On a tilting welding arm, leads come out of the tilt axis and run down an upright. They need a cover against spatter. Design its wrap-round wall; flat panels will close both ends. The datum is where the tilt axis meets the arm's mounting face.

- The upright is 460 mm wide, runs from 0 to 186 mm outward, and reaches 225 mm above the axis.
- It has M6 threads in both sides, 51 and 144 mm out and 7 mm above the axis.
- The upright is a weldment and may be 1 mm off on each side.
- The arm turns 180° both ways. The fixed parts under it lie at least 620 mm below the axis.
- The cover lifts off upward for service, handled by one person.
- Its own weight is the only load, in every position of the arm.
- 60 a year.

One strip of 1.9 mm DC01, folded eight times, makes both sides, the slopes and the roof without a seam. It is 191 mm long, so it covers the upright's full length with a little over at each end. Thin cold-rolled sheet folds cleanly, powder coats well and keeps the hood light enough to lift.

The skirts leave 1.5 mm on each side of the upright. Sponge pads fill that gap at the four screws, and 8 mm holes for M6 screws take up what the folds and the weldment are off. Above the skirts the walls step out to 484 mm inside.

The upper corners are cut off by slopes of about 45°. This keeps the swept radius near 455 mm, where square corners would sweep about 507 mm, and both stay clear of the base. The inside fold radius is 3 mm.

The edges of both ends and the skirts are broken before coating, since hands hold them there.

The model, in CadQuery:

```python
"""Hood shell. x points outward and z up; the brief's datum, on the tilt axis at the arm's mounting face, lies at x = 120, y = 0, z = 905."""

import cadquery as cq

T2 = 1.9
COVER_PLAY = 1.5
COVER_HOLE = 8
ARM_FRONT = 306
ARM_HALF = 230
ARM_WIDE = ARM_HALF + COVER_PLAY
HOOD_X0, HOOD_X1 = 117, ARM_FRONT + T2
HOOD_SECTION = [(ARM_WIDE, 886), (ARM_WIDE, 936), (242, 964), (242, 1202), (97, 1348)]
HOOD_R = 3
HOOD_SCREWS = [(171, 912), (264, 912)]


def both_sides(half):
    """A half section (y, z), mirrored about the mid-plane."""
    return [*half, *((-y, z) for y, z in reversed(half))]


def beside(points, t):
    """The polyline that runs t to the left of this one."""
    ways = [(cq.Vector(b) - cq.Vector(a)).normalized() for a, b in zip(points, points[1:])]
    lefts = [cq.Vector(-w.y, w.x) for w in (ways[0], *ways, ways[-1])]
    return [
        (cq.Vector(p) + (a + b) * (t / (1 + a.dot(b)))).toTuple()[:2]
        for p, a, b in zip(points, lefts, lefts[1:])
    ]


def block(points, r_waist, r_top):
    """A solid hood: r_waist rounds the inward bends at the waist, r_top the bends above them."""
    return (
        cq.Workplane("YZ", origin=(HOOD_X0, 0, 0))
        .polyline(points)
        .close()
        .extrude(HOOD_X1 - HOOD_X0)
        .edges("|X")
        .filter(lambda e: 900 < e.Center().z < 950)
        .fillet(r_waist)
        .edges("|X")
        .filter(lambda e: e.Center().z > 950)
        .fillet(r_top)
    )


HOOD_INSIDE = both_sides(HOOD_SECTION)[::-1]

outer = block(beside(HOOD_INSIDE, T2), HOOD_R, HOOD_R + T2)
inner = block(HOOD_INSIDE, HOOD_R + T2, HOOD_R)
screw_holes = (
    cq.Workplane("XZ")
    .pushPoints(HOOD_SCREWS)
    .circle(COVER_HOLE / 2)
    .extrude(ARM_WIDE + T2, both=True)
)

result = outer.cut(inner).cut(screw_holes)
```
